Please draw the grip that an angler holds to wind a boat reel. It spins freely on a metal pin standing on the crank arm.

Datum: the grip's centre, z along the pin, away from the arm. The pin is 5.0 mm in diameter from z −8.7, where a 6.6 mm shoulder begins, to z 6.8, where a 10 mm retaining disc is riveted on. Disc and rivet end at z 7.9 and must not touch the fingers.

The grip lies crosswise to the pin, for thumb and forefinger. Two domed end caps, 15.4 mm across, close it; their rims are 23.5 mm apart, and each has a spigot 12 mm across and 2.5 mm long.

Wet hands pull with up to 100 N. Sun, salt and sunscreen. 20,000 a year.

Wet fingers want a barrel, and 16 mm across by 23.5 mm long meets the caps with only a small edge. ASA keeps its colour and toughness in sunlight and moulds well.

Solid, a barrel this thick would sink as it cools. I core it from both ends, which leaves walls of about 2 mm, a 2 mm web across the middle and a column for the pin with 1.6 mm of wall. Only under the disc's recess is the wall thinner: 0.75 mm, in a strip 1 mm wide on either side of the column. The mouths of the cores are 12.05 mm wide and take the caps' spigots.

The bore is 5.2 mm, drilled after moulding so that draft doesn't leave it tapered. It runs from z −8.6 to 6.7, which leaves 0.1 mm of play at each end. Over those 15.3 mm, 100 N presses with 100 / (5 × 15.3) = 1.3 MPa, so plastic can run directly on the pin.

On the outer side, a flared recess sinks the disc below the barrel's crown. Towards the sides its edge still stands 1.1 mm outside the barrel (√(5² + 7.6²) = 9.1 mm against 8 mm), where a finger could touch it. So a collar 14.4 mm across rises round the recess to z 9.4, with a bevelled rim and a ledge at z 8.4 in a 12 mm mouth. I ask the reel's designer to add a lid that closes it: ASA, 11.9 mm across and 1 mm thick, glued onto the ledge once the disc is riveted. It clears the rivet by 8.4 − 7.9 = 0.5 mm and keeps fingers off both disc and rivet. The glue must be laid on thinly, since any that runs down to the disc would stop the grip from spinning. At the barrel's sides the collar's root is about 3 mm thick, and the surface may sink slightly there.

The part in CadQuery (millimetres):

```python
"""Knob."""

from math import radians, tan
import cadquery as cq

DRAFT = 1
WALL = 2
KNOB_BORE = 5.2
KNOB_D = 16
KNOB_L = 23.5
KNOB_IN = 8.6
KNOB_OUT = 6.7
SPIGOT_D = 12
SPIGOT_L = 2.5
DISC_D = 10
COLLAR_D = 14.4
COLLAR_TOP = 9.4
COLLAR_BEVEL = 0.4
LID_Z = 8.4  # the ledge that the lid is glued onto
LID_MOUTH = 12


def turned(*points):
    """A solid of revolution about Z."""
    return cq.Workplane("XZ").polyline(points).close().revolve(360, (0, 0, 0), (0, 1, 0))


def knob_hollow():
    """The room under one cap."""
    r = (SPIGOT_D + 0.05) / 2
    shoulder = KNOB_L / 2 - SPIGOT_L
    r_end = r - (shoulder - WALL / 2) * tan(radians(DRAFT))
    return (
        turned((0, WALL / 2), (r_end, WALL / 2), (r, shoulder), (r, KNOB_L / 2), (0, KNOB_L / 2))
        .rotate((0, 0, 0), (0, 1, 0), 90)
        .cut(cq.Workplane("XY").cylinder(KNOB_D, KNOB_BORE / 2 + 1.6))
    )


knob = (
    cq.Workplane("YZ", origin=(-KNOB_L / 2, 0, 0))
    .circle(KNOB_D / 2)
    .extrude(KNOB_L)
    .edges("%CIRCLE")
    .chamfer(0.25)
)
knob = knob.union(
    turned(
        (0, -KNOB_IN),
        (4, -KNOB_IN),
        (6.2, -4),
        (6.3, 0),
        # The collar that keeps fingers off the disc's edge
        (COLLAR_D / 2 + (COLLAR_TOP - COLLAR_BEVEL) * tan(radians(DRAFT)), 0),
        (COLLAR_D / 2, COLLAR_TOP - COLLAR_BEVEL),
        (COLLAR_D / 2 - COLLAR_BEVEL, COLLAR_TOP),
        (0, COLLAR_TOP),
    )
)

disc_r = (DISC_D + 0.3) / 2
knob = knob.cut(
    turned(
        (0, KNOB_OUT),
        (disc_r, KNOB_OUT),
        (disc_r + (LID_Z - KNOB_OUT) * tan(radians(10)), LID_Z),
        (LID_MOUTH / 2, LID_Z),
        (LID_MOUTH / 2 + (KNOB_D - LID_Z) * tan(radians(DRAFT)), KNOB_D),
        (0, KNOB_D),
    )
)

hollow = knob_hollow()
knob = knob.cut(hollow).cut(hollow.rotate((0, 0, 0), (0, 0, 1), 180))
knob = knob.cut(cq.Workplane("XY").cylinder(2 * KNOB_D, KNOB_BORE / 2))

result = knob
```
